This part carries a wall lantern's arm and covers its wiring; 10,000 are needed a year, for use in rain. Heights are from the level of two M5 studs, 76 mm apart, on a 3 mm strap against the wall. The arm's foot, 52 mm wide and reaching from 57 below to 46 above, sits 19 mm from the wall. It has two M4 screws at stud level, 16 mm apart, and two keys 10 x 5 x 2.5 mm, 48.5 below and 39 above. Its hollow is 22 mm wide at the plate, narrower at the screws. An M12 cable gland enters it 21 below. Behind the face go a terminal (20 above) and a fuse holder (37 below), both 13 mm deep on M3 screws, and an M4 earth screw. A 3 mm foam gasket seals to the wall. The lantern has to bear 120 N, a little over four times its weight, 160 mm from the wall.

The face has to stand 19 mm off the wall and cover wiring, so the part is an open shell: an A380 die casting with a 2.5 mm face, drawn toward the wall and powder coated. Its sides thin to 1.8 mm, and to 1.2 mm at the steps, which a die casting can still fill; they carry only the foam's push. The stepped shield is 108 by 190 mm. Its rim stops 2 mm from the wall, which squeezes the foam by a third.

Studs at one level can't resist 19 Nm of tipping, so two cast feet reach the wall, 63 mm below and 78 above them. The lower foot takes 19,200 / 63 = 305 N. Bosses round the studs end on the strap, so tightening the nuts doesn't bend the face.

The keys sit in blind pockets with 0.6 mm of play across and 1 mm in height. A 2.5 mm face can't hold 7 mm of M3 thread, so the terminal's and fuse holder's bosses run 7.5 mm forward, hidden in the arm.

The part in FreeCAD (millimetres):

```python
"""Backplate. The studs are at z = 98; the wall is at y = 160, and y grows toward it."""

from math import radians, tan
import FreeCAD as App
import Part
from FreeCAD import Vector

WALL = 2.5  # castings
PITCH = {3: 0.5, 4: 0.7, 6: 1, 10: 1}  # M10 x 1 is the lamp-tube thread
CLEAR = {3: 3.4, 4: 4.5, 5: 5.5, 6: 6.6, 10: 10.5, 12: 12.5}
M3_DEEP = 7
M4_DEEP = 8.2
BOSS_D = 7.5
WALL_Y, RIM_Y, FACE_Y, STUD_X, STUD_Z = 160, 158, 141, 38, 98
ARM_SCREWS = [(-8, STUD_Z), (8, STUD_Z)]
KEY, KEY_H, KEY_LEVELS, KEY_PLAY = (10, 5), 2.5, (49.5, 137), (0.6, 1)  # keys on the arm's foot, in blind pockets of the backplate
SHIELD = [(0, 14.5), (28.5, 39, -1), (38, 59, -1.2), (38, 139.5, 16), (30, 163.5, -1.2), (0, 205, -0.5)]
STEPS = [(0, 0), (0.4, 7), (2, 9.5), (4.5, 10), (5, 12.5), (6.5, 13.5), (8.5, 14), (10, RIM_Y - FACE_Y)]
STEPS_ROOM = [(WALL, 0), (3, 6.5), (7, 10), (10.5, 13.9), (11.2, 14.3), (12.2, RIM_Y - FACE_Y - WALL)]
STUDS = [(-STUD_X, STUD_Z), (STUD_X, STUD_Z)]
GLAND_Z = 77
SUPPLY_Z, FUSE_Z, BLOCK_BOSS_H, WALL_EARTH, WALL_EARTH_H = 118, 61, 7.5, (25, 126), 8.7  # terminals, fuse and earth screw
STRAP_T = 3
STUD_D = 5
FOOT_D, FOOT_LEVELS = 9, (35, 176)  # two feet bear on the wall through the gasket, and keep the lantern from rocking on its studs


def facing_wall(x, y, z):
    return App.Placement(Vector(x, y, z), App.Rotation(Vector(1, 0, 0), -90))


KEY_SEATS = [facing_wall(0, FACE_Y, z) for z in KEY_LEVELS]
WALL_BOSSES = [facing_wall(x, WALL_Y - STRAP_T, z) for x, z in STUDS]  # their ends are bare, and earth strap, studs and cap nuts
FEET = [facing_wall(0, WALL_Y, z) for z in FOOT_LEVELS]
BLOCK_BOSSES = [facing_wall(0, FACE_Y + WALL, z) for z in (SUPPLY_Z, FUSE_Z)]
EARTH_BOSS = facing_wall(WALL_EARTH[0], FACE_Y + WALL + WALL_EARTH_H, WALL_EARTH[1])


def placed(tool, places):
    """Copies of a tool, one at each place."""
    copies = []
    for place in places:
        copy = tool.copy()
        copy.Placement = place
        copies.append(copy)
    return copies


def peg(d, length, draft=1.5):
    """A boss, d across at z = 0, that widens downward."""
    return Part.makeCone(d / 2 + length * tan(radians(draft)), d / 2, length, Vector(0, 0, -length))


def cored(d, depth):
    """The cast lead of a hole that is drilled to d, downward from z = 0."""
    return peg(d - 0.1, depth, -1.5)


def drilled_depth(d, thread):
    return thread + 1.6 * PITCH[d]


def tapped(d, thread):
    """A tapped hole, downward from z = 0."""
    core, depth = (d - PITCH[d]) / 2, drilled_depth(d, thread)
    return Part.makeCylinder(d / 2, thread, Vector(0, 0, -thread)).fuse([
        Part.makeCylinder(core, depth - thread, Vector(0, 0, -depth)),
        Part.makeCone(0, core, 0.6 * core, Vector(0, 0, -depth - 0.6 * core)),
    ])


def key(wider, taller, high):
    """A key of the arm's foot, or its pocket; its top and bottom slope by 10 degrees."""
    def section(z):
        x = (KEY[0] + wider - 0.07 * z) / 2 - 1.5
        y = (KEY[1] + taller - 0.36 * z) / 2 - 1.5
        corners = [
            Part.makeCircle(1.5, Vector(cx, cy, z), Vector(0, 0, 1), start, start + 90)
            for cx, cy, start in [(x, y, 0), (-x, y, 90), (-x, -y, 180), (x, -y, 270)]
        ]
        edges = []
        for corner, following in zip(corners, corners[1:] + corners[:1]):
            side = Part.makeLine(corner.valueAt(corner.LastParameter), following.valueAt(following.FirstParameter))
            edges += [corner, side]
        return Part.Wire(edges)

    return Part.makeLoft([section(0), section(high)], True, True)


def plate_outline(inset, height, wide=54, tall=75):
    """A symmetric outline that shrinks toward the studs' level: an inset is a share of wide and of tall."""
    left = [(-a[0], a[1], b[2]) for a, b in zip(SHIELD, SHIELD[1:])][::-1]
    points = [
        (Vector(x * (1 - inset / wide), RIM_Y - height, STUD_Z + (z - STUD_Z) * (1 - inset / tall)), rise)
        for x, z, rise in SHIELD[1:] + left
    ]
    arcs = []
    for (start, _), (end, rise) in zip(points, points[1:] + points[:1]):
        chord = end - start
        outward = Vector(chord.z, 0, -chord.x) * (rise / chord.Length)
        arcs.append(Part.Arc(start, (start + end) * 0.5 + outward, end).toShape())
    return Part.Wire(arcs)


def stack(rows):
    """A loft through the plate's outline at each height."""
    return Part.makeLoft([plate_outline(inset, height) for inset, height in rows], True, True)


def bores(d, points):
    """Through holes along y."""
    return [Part.makeCylinder(d / 2, WALL_Y, Vector(x, 0, z), Vector(0, 1, 0)) for x, z in points]


drilled = True

room = stack(STEPS_ROOM)
room = room.cut(placed(peg(BOSS_D + 1.5, RIM_Y - FACE_Y), WALL_BOSSES))
room = room.cut(placed(peg(BOSS_D + 0.5, RIM_Y - FACE_Y), [EARTH_BOSS]))
room = room.cut(placed(key(2 * WALL, 2 * WALL + 2, KEY_H + WALL), KEY_SEATS))

plate = stack(STEPS).cut(room)
plate = plate.fuse(placed(peg(FOOT_D, WALL_Y - FACE_Y - 1), FEET))
plate = plate.cut(placed(cored(FOOT_D - 4, WALL_Y - FACE_Y - WALL), FEET))
plate = plate.cut(placed(cored(STUD_D, 12), WALL_BOSSES))
plate = plate.cut(placed(cored(4 - PITCH[4], M4_DEEP - 0.7), [EARTH_BOSS]))
plate = plate.cut(placed(key(*KEY_PLAY, KEY_H + 0.4), KEY_SEATS))
# they stand inside the arm
outer_seats = [seat * App.Placement(Vector(0, 0, -WALL), App.Rotation()) for seat in BLOCK_BOSSES]
plate = plate.fuse(placed(peg(BOSS_D - 0.5, BLOCK_BOSS_H, -2), outer_seats))

if drilled:
    plate = plate.cut(placed(tapped(4, M4_DEEP), [EARTH_BOSS]))
    plate = plate.cut(placed(tapped(3, M3_DEEP), BLOCK_BOSSES))
    plate = plate.cut(bores(CLEAR[4], ARM_SCREWS) + bores(CLEAR[12], [(0, GLAND_Z)]) + bores(CLEAR[5], STUDS))

result = plate
Part.show(result)
```
